Three circuit boards in a small camera are stacked with a clear gap of 3.5 mm, and this part keeps that gap at each corner screw. An M1.4 screw runs down through it. The board that it stands on is 0.8 mm thick with a Ø2.4 mm hole, whose centre is 2.1 mm from the board's edge; the part must stay on that board while the next one is lowered, and mustn't touch whatever lies beneath. Eight go into each camera, 12,000 a year.

At 12,000 a year this should come off a lathe in one chucking: drilled, turned and parted off from 6061-T6 bar.

The body is Ø3 mm and 3.5 mm long, the gap itself, and stays 0.6 mm inside the board's edge. A Ø1.6 mm bore clears the M1.4 screw.

To stay put during stacking it has a Ø2.3 mm nose, which is bonded in the board's Ø2.4 mm hole. The nose is 0.6 mm long in a 0.8 mm board, so it ends 0.2 mm short of the underside and the shoulder alone sets the height. Its wall is 0.35 mm, which is enough because the clamping force goes through the shoulder. A small chamfer leads the nose into the hole.

CAD program (FreeCAD, mm):

```python
"""Board spacer. Its nose is bonded in the board that it stands on."""

import FreeCAD as App
import Part
from FreeCAD import Vector

CLEAR = 1.6
STACK_GAP = 3.5
SPACER_D = 3
SPACER_NOSE_D = 2.3
SPACER_NOSE_H = 0.6


def turn(points):
    """Revolves a half section of (radius, height) about z."""
    corners = [Vector(r, 0, z) for r, z in points]
    section = Part.Face(Part.makePolygon(corners + corners[:1]))
    return section.revolve(Vector(0, 0, 0), Vector(0, 0, 1), 360)


bore, nose, body = CLEAR / 2, SPACER_NOSE_D / 2, SPACER_D / 2
spacer = turn([(bore, -SPACER_NOSE_H), (nose - 0.1, -SPACER_NOSE_H), (nose, 0.1 - SPACER_NOSE_H), (nose, 0), (body, 0), (body, STACK_GAP), (bore, STACK_GAP)])

result = spacer
Part.show(result)
```
